Cartons slide along a deck at 550 mm/s with one side flap hanging down, and this guide must catch that flap and turn it under the carton; 30 are needed a year. It lies in a deck groove 12.1 wide and 12.5 deep, which keeps its full width to 230 mm behind the deck's front edge, has a floor from 40 mm behind that edge, and takes M5 screws from below at 140 and 210. The deck's top slopes down over its front 150, to 17 lower at the edge, so the groove is shallower there. The flap is 123.5 long and hangs from a crease 13 above the deck, its outer face 74 outside the groove's centreline, and the guide may reach 280 ahead of the edge; a person may lean on its free end with 150 N.

A round rod lets card slide over it in any direction, and 12 mm fills the groove while staying 0.5 below the deck's level part. From its rear end to the corner of the bend it measures 250, with two M5 threads across it.

Ahead of the deck the rod bends 29° outward and down, and runs 260 to its tip. The tip lies 109 outside the groove, 35 beyond the hanging flap, and about 70 below the deck, so the flap passes inside it. The rod first touches the flap nearly 60 above its lower edge. From there it converges and rises, and folds the flap gradually. The bend's radius is 60, which gives the card no sharp corner.

The lean sets the steel. The groove's floor supports the rod 287 behind the tip: 150 N gives 43 N m of bending and 16 N m of torsion, together about 267 MPa. S235 would stay bent, so it is 42CrMo4. The ends are chamfered by 1, and the rod is blackened, which adds no thickness in the groove.

The model, in FreeCAD:

```python
"""Folding rod. Cartons move along +y, and the deck's front edge is at y = -290; the rod's axis in the groove is at x = z = 0, 6.5 below the deck, and outward is -x."""

import math
import FreeCAD as App
import Part
from FreeCAD import Vector

ROD_D = 12
ROD_Y = (-310, -60)
ROD_SCREWS_Y = (-150, -80)
PLOUGH_L, PLOUGH_BEND, PLOUGH_DIP, PLOUGH_R = 260, 29, 30, 60  # from the corner to the tip; angle of the bend; tilt of its plane below level; radius


def polar(r, angle):
    return r * math.cos(math.radians(angle)), r * math.sin(math.radians(angle))


def plough_way(side):
    """Outward and down: the way that a folding rod is bent."""
    out, down = polar(1, PLOUGH_DIP)
    return Vector(side * out, 0, -down)


def plough_tip(side):
    ahead, aside = polar(PLOUGH_L, PLOUGH_BEND)
    return Vector(0, ROD_Y[0] - ahead, 0) + plough_way(side) * aside


side = -1

back = Vector(0, ROD_Y[1], 0)
corner = Vector(0, ROD_Y[0], 0)
tip = plough_tip(side)

# The bend starts and ends at this distance from the corner
tangent = PLOUGH_R * math.tan(math.radians(PLOUGH_BEND / 2))
bend_start = corner + Vector(0, tangent, 0)
bend_centre = bend_start + plough_way(side) * PLOUGH_R
bend_axis = Vector(0, -1, 0).cross(plough_way(side))

profile = Part.Face(Part.Wire(Part.makeCircle(ROD_D / 2, back, Vector(0, -1, 0))))
bend_profile = profile.translated(bend_start - back)
plough_profile = bend_profile.rotated(bend_centre, bend_axis, PLOUGH_BEND)

straight = profile.extrude(bend_start - back)
bend = bend_profile.revolve(bend_centre, bend_axis, PLOUGH_BEND)
plough = plough_profile.extrude((tip - corner) * (1 - tangent / PLOUGH_L))
rod = straight.multiFuse([bend, plough]).removeSplitter()

end_edges = [e for e in rod.Edges
             if min(e.CenterOfMass.distanceToPoint(p) for p in (back, tip)) < 0.01]
rod = rod.makeChamfer(1, end_edges)

for y in ROD_SCREWS_Y:
    rod = rod.cut(Part.makeCylinder(5 / 2, ROD_D + 2, Vector(0, y, -ROD_D / 2 - 1)))

result = rod
Part.show(result)
```
